A hollow aluminium mast with 2.5 mm walls is bolted to a robot's frame through its back wall, and this piece gives the bolts their thread where no hand can reach. From the mast's lower end and middle line, each side has two M8 bolts at heights 12 and 54 mm, 44 mm out, and between them a 6 mm dowel at height 40 mm that reaches 3.5 mm past the wall's inner face; the side wall is 59.5 mm out, a cable grommet reaches 22 mm out, and ribs on the side wall start 10 mm in front of the back wall. People pushing on the mast add up to 1.5 kN to each bolt's pull; the piece must stay put while the bolts are started, nothing may stand out from the mast's back, and 600 are needed yearly.

Threads cut in the mast's own 2.5 mm wall would give an M8 bolt two turns. A steel plate inside gives it enough, and spreads its pull over the thin wall.

S235 at 8 mm thick holds 6.4 turns of M8 and passes the ribs with 2 mm to spare. The plate is 30 mm wide, which fits between grommet and side wall, and 66 mm long, so both bolts share one piece and neither can turn it.

A 7 mm hole clears the dowel's end, so that the dowel locates on the mast alone. A small M3 thread between the lower bolt and the dowel takes a countersunk screw from outside. It holds the plate while the bolts are started and stays flush with the mast's back.

The outline is laser cut, the holes are drilled and tapped, and the plate is zinc plated.

CAD program (CadQuery, mm):

```python
"""Nut plate. The heights below count from the floor; the mast's lower end is at 182. The origin is the middle of the face that lies on the mast's wall, and y runs upward."""

import cadquery as cq

MAST_BOLT_ZS = (194, 236)
NUT_PLATE = (30, 66, 8)
NUT_SCREW_Z = 208
NUT_PLATE_Z = sum(MAST_BOLT_ZS) / 2
DOWEL = (6, 12)
DOWEL_Z = 222

plate = (
    cq.Workplane("XY")
    .box(*NUT_PLATE, centered=(True, True, False))
    .edges("|Z")
    .fillet(4)
)
for zs, d in ((MAST_BOLT_ZS, 8), ([NUT_SCREW_Z], 3), ([DOWEL_Z], DOWEL[0] + 1)):
    holes = (
        cq.Workplane("XY")
        .pushPoints([(0, z - NUT_PLATE_Z) for z in zs])
        .circle(d / 2)
        .extrude(NUT_PLATE[2])
    )
    plate = plate.cut(holes)

result = plate
```
